- The contact face on a copper blade, to which it is brazed. Two blades grip a fixed upright knife between their tips; each carries 200 A at 480 V, pressed on with 28 N.
- Datum: the blade's inner face, and the tip's lower edge, which passes the knife's top first.
- The blade offers a flat 13.5 mm wide. With the jaw open, the blades' inner faces are 7 mm apart.
- The knife is 5 mm thick. Its top 6.5 mm is a wedge, with 15° at each side, that ends about 1.5 mm thick.
- When closed, the tip's lower edge lies 7 mm below the foot of the wedge. At least 3 mm of flat face must then overlap.
- Closing rocks a blade by 1.5° about an axis that then leans 25° from upright, along the tip's length.
- Arcs strike at every opening, for 6,000 transfers. They must stay off the carrying face.
- Up to 0.6 mm may wear away.
- Twelve per switch, 36,000 a year.

Each opening draws an arc, so the tip is silver tin oxide, which conducts well and resists welding. At 36,000 a year it is pressed from powder and sintered to shape, with no cutting. Braze wets the oxide poorly, so a tip of it right through may come off its blade. The tip's back is therefore 0.3 mm of fine silver, pressed on with the powder and within the 2.2 mm.

It is 2.2 mm thick, so 1.6 mm is left after 0.6 mm of wear, and 1.6 − 0.3 = 1.3 mm of that is the oxide. Two tips leave 7 − 4.4 = 2.6 mm between them, and the 5 mm knife must spread the jaw by 2.4 mm; this gives the grip.

The face has three zones from its lower edge. A bevel, 1.5 mm high and 1 mm deep at its edge, finds the wedge. Next comes a 2 mm toe at 5°, which meets the wedge first and leaves it last, so the arc burns there. The 5 mm above carries the current, and 7 − 3.5 = 3.5 mm of it overlaps the knife.

The face is crowned to a 100 mm radius along its 12 mm length. Of the blade's 1.5°, 1.5° × cos 25° = 1.4° turns the face about the crown's axis, so the touching place moves 100 × sin 1.4° = 2.4 mm and stays off the tip's ends. The other 1.5° × sin 25° = 0.6° tilts the face in height: a new tip touches only at the foot of the wedge, and stands off by 3.5 × tan 0.6° = 0.04 mm beside the toe until it wears in.

CAD program (FreeCAD, mm):

```python
"""Moving tip. Its back lies on x = 0. From below it has a bevel that finds the fixed tip, the arcing toe, and a band that is crowned to seat as the blade rocks."""

import FreeCAD as App
import Part
from FreeCAD import Vector
from math import radians, tan

MOVING_TIP = (2.2, 12, 8.5)  # the thickness includes 0.3 of fine silver at the back, for the braze
TIP_BEVEL = (1, 1.5)
TIP_CROWN = 100
TIP_TOE = (2, 5)  # length and angle; the toe meets the wedge first and leaves it last, so that the arc strikes clear of both carrying bands


def profile(points):
    """Face in the XZ plane from a polygon of (x, z) points."""
    corners = [Vector(x, 0, z) for x, z in points]
    return Part.Face(Part.makePolygon(corners + corners[:1]))


(thickness, length, height), (bevel, lead), (toe, angle) = MOVING_TIP, TIP_BEVEL, TIP_TOE
section = profile([(-thickness, 0), (thickness - bevel, 0), (thickness - toe * tan(radians(angle)), lead), (thickness, lead + toe), (thickness, height), (-thickness, height)])

# Half a turn, centred on +x, keeps the seams away from the tip
centre, axis = Vector(thickness - TIP_CROWN, 0, 0), Vector(0, 0, 1)
crowned = section.rotated(centre, axis, -90).revolve(centre, axis, 180)
tip = crowned.common(Part.makeBox(thickness, length, height, Vector(0, -length / 2, 0)))

result = tip
Part.show(result)
```
